A drone reads its height from a pressure chip, 2.5 x 2 mm and 1 mm tall, that sits in the cooling air on the main board. Gusts from that air must not reach the chip's vent, but slow changes of pressure must. The cover may rest on the chip's top but must not close the vent; an antenna hangs 6.5 mm above the board, and a heat spreader begins 4.7 mm behind the chip's centre. 30,000 are needed a year.

Open-cell foam does both jobs: its pores let pressure through and break up moving air. It also shades the chip from light.

The pad is 4 x 4 mm, so it overhangs the chip by 0.75 mm on two sides and 1 mm on the others, and a slightly crooked placement still covers the vent. At 2 mm thick it ends 3 mm above the board, well below the antenna, and it stays 2.7 mm from the spreader.

It is cut from strip with a steel-rule die. The corners have a 0.6 mm radius, which a bent rule can follow. A ring of adhesive on the underside leaves the vent open. On this chip, a BMP280, the vent lies off the middle of the lid, so the ring's opening must be placed from the chip maker's drawing, and the pad put on that way round. How much it calms the reading has to be tested in flight.

CAD program (CadQuery, mm):

```python
"""Barometer foam. Its underside is z = 0, centred on the chip's top, 1 mm above the board."""

import cadquery as cq

FOAM = (4, 4, 2)
FOAM_R = 0.6

foam = (
    cq.Workplane("XY")
    .box(*FOAM, centered=(True, True, False))
    .edges("|Z")
    .fillet(FOAM_R)
)

result = foam
```
